An inductive safety switch must see that a hinged guard door is shut. With the door closed, the switch is 96 mm high and reaches from 51 to 91 mm inward of the inner face of the door's 50.8 mm square steel stile; its sensing side looks at the stile from 9 mm beyond the stile's outer edge, and it senses steel up to 30 mm away. Design the target that the door carries, level with the switch. The door swings outward on hinges whose pins lie 861 mm from the stile's outer edge and 61 mm outward of its inner face. The door post begins 15 mm beyond the stile's outer edge, and the target must clear switch and post all the way; one per cell, 60 a year.

The switch needs steel beside it, so the target is a flat bar that stands out from the stile's inner face. I saw it from 50.8 × 6.35 mm S235, 81 mm long, and weld it on; the stile is steel too.

At 81 mm it covers 30 of the switch's 40 mm depth. Its broad side faces the switch. I set it 12.7 mm in from the stile's outer edge, so the gap is 21.5 mm, well inside the 30 mm range even if the door sags or rattles a little.

It can't go much closer. As the door opens, the tip swings on an arc and moves outward by about 12 mm. It still passes the switch with 17 mm to spare, and the post with about 16 mm.

The part in CadQuery (millimetres):

```python
"""Switch flag."""

import cadquery as cq

INCH = 25.4
PLATE_6 = 6.35


def both(size, about=0):
    return (about - size / 2, about + size / 2)


def block(xs, ys, zs):
    """A box between two x, two y and two z."""
    size = [abs(a - b) for a, b in (xs, ys, zs)]
    return cq.Workplane("XY", origin=(min(xs), min(ys), min(zs))).box(*size, centered=False)


POST = (4 * INCH, 4 * INCH, 6.35)
STILE = (2 * INCH, 2 * INCH, 6.35)
FENCE_Y = 130
DOOR_POSTS_X = (2490, 3480)
LEAF_X = (DOOR_POSTS_X[0] + POST[0] / 2 + 25, DOOR_POSTS_X[1] - POST[0] / 2 - 15)
LEAF_Y = FENCE_Y + POST[1] / 2 - STILE[1] / 2  # the door opens out of the cell
DOOR_SWITCH = (DOOR_POSTS_X[1] - 34, FENCE_Y - POST[1] / 2, 2430)


def make_switch_flag():
    """Stands out from the door's stile, beside the switch. Drawn at its place in the cell: z is up, -y is inward, the stile's inner face is y = 130 and its outer edge x = 3414.2."""
    return block(
        (LEAF_X[1] - 2 * STILE[2] - PLATE_6, LEAF_X[1] - 2 * STILE[2]),
        (FENCE_Y - POST[1] / 2 - 30, LEAF_Y - STILE[1] / 2),
        both(2 * INCH, DOOR_SWITCH[2]),
    )


result = make_switch_flag()
```
